240 a year, two per machine. A 515 kg saw hangs from a removable yoke over its motor, and the yoke's two feet are bolted down to the motor's mounting plate. That plate is only 5 mm thick and can't hold the threads. Design what goes between plate and foot.

The foot is 35 x 156 mm and 12 mm thick, with two 14.5 mm holes at 62 mm either side of its middle, for M12 bolts with 2.5 mm washers. Along the foot's length, the motor's own feet stand 85 mm from that middle on one side and 119 mm on the other. Nut bars slide beneath the plate, so nothing may come through it. The plate's front and rear edges are bent down with an outer radius of 10 mm. The front foot's outer edge stands where the bend begins, the rear foot's 10 mm further out, over the bend.

Each foot lifts up to 2.7 kN, through an 8 mm thick leg welded along its outer long edge. The yoke comes off whenever the motor does. Slurry and rain.

What's missing is thread depth, and it has to sit wholly above the plate. A block of flat bar, welded on, gives that: S235, 35 x 156 x 20 mm, sawn, drilled and tapped M12 at 62 mm either side of the middle.

Its outline follows the foot, so the foot is supported over its whole face. The half length of 78 mm stays 7 mm clear of the nearer motor foot.

The 20 mm thickness goes with an M12 x 30 bolt. After washer and foot, 30 - 2.5 - 12 = 15.5 mm of thread engage, more than one diameter. The bolt's end stays 4.5 mm above the plate, so it can neither jack the pad off nor reach the nut bars. The direct load of 2.7 kN is only 1.35 kN per bolt, but the leg pulls 17.5 + 4 = 21.5 mm outside the bolts and pries the foot about its inner edge, 17.5 mm inside them. That makes 2.7 x (21.5 + 17.5) / 17.5 = 6.0 kN, or 3.0 kN per bolt, still little for an M12.

The pad is welded all round with a 3 mm throat. On the rear pad the outer edge, which takes the pull, overhangs the plate's bend by 10 mm. A plain fillet can't join it there, so the groove between pad and bend must be filled with weld along the whole 156 mm. Even if that weld holds only where the bend begins, 25 mm from the pad's inner edge, it carries 2.7 x 39 / 25 = 4.2 kN, or 9 N/mm².

The part in CadQuery (millimetres):

```python
"""Lifting pad."""

import cadquery as cq

YOKE_FOOT = (35, 156)
YOKE_PAD_T = 20
YOKE_BOLT_YS = (-62, 62)


def drilled_bar(width, length, t, hole, ys):
    return (
        cq.Workplane("XY")
        .rect(width, length)
        .extrude(t)
        .faces(">Z")
        .workplane(origin=(0, 0, t))
        .pushPoints([(0, y) for y in ys])
        .hole(hole)
    )


result = drilled_bar(*YOKE_FOOT, YOKE_PAD_T, 12, YOKE_BOLT_YS)
```
